On the back of a ward cart an upright 16 mm rod carries a sensor bracket of up to 0.5 kg. Just above the cart's lowest shelf there is a gap between the rod and a flat plate behind it, and this part fills the gap so that a screw can clamp the three together. From the rod's axis, the plate's front face is 20 mm to the rear. The M4 screw runs square to the plate, through the axis, into a thread in the rod. The shelf's top lies 24 mm below the screw, and the shelf must lift 13 mm for removal. Ten a year, indoors.

Between the back of the rod and the plate there are 12 mm, and the block fills them solidly, so tightening the screw can't bend the rod. It then reaches 5 mm further forward round the rod, in a groove of 8 mm radius. That stops the rod from slipping sideways, while the groove stays open enough for the block to go on from behind.

The height follows from the shelf: 24 less 13 leaves 11 mm below the screw, and the block uses 10 mm, for 20 mm in all. Its width is 46 mm, which gives it a broad seat against the plate. A 4.5 mm hole passes the screw.

The bracket weighs only 5 N, so the main load is the pull of the screw itself: tightened to 1 N m, an M4 pulls with about 1 / (0.2 x 0.004) = 1250 N. The groove takes this on 14.8 x 20 mm less the hole, or 280 mm2, at about 4.5 MPa. PETG yields at about 45 MPa, so PETG from a filament printer is enough, with no tooling for ten pieces. It prints with the groove upright, and the curve needs no support.

The part in build123d (millimetres):

```python
"""Rod block. The cream block behind the rod, with the rod's axis as z."""

from build123d import *

BOARD = 12
M4_CLEAR = 4.5
ROD_D = 16
BLOCK_W = 46
BLOCK_H = 20
BLOCK_WRAP = 5

with BuildPart() as block:
    with BuildSketch():
        with Locations((0, ROD_D / 2 + BOARD)):
            RectangleRounded(BLOCK_W, BOARD + BLOCK_WRAP, 2, align=(Align.CENTER, Align.MAX))
        Circle(ROD_D / 2, mode=Mode.SUBTRACT)
    extrude(amount=BLOCK_H / 2, both=True)
    Cylinder(M4_CLEAR / 2, BLOCK_W, rotation=(90, 0, 0), mode=Mode.SUBTRACT)

result = block.part
```
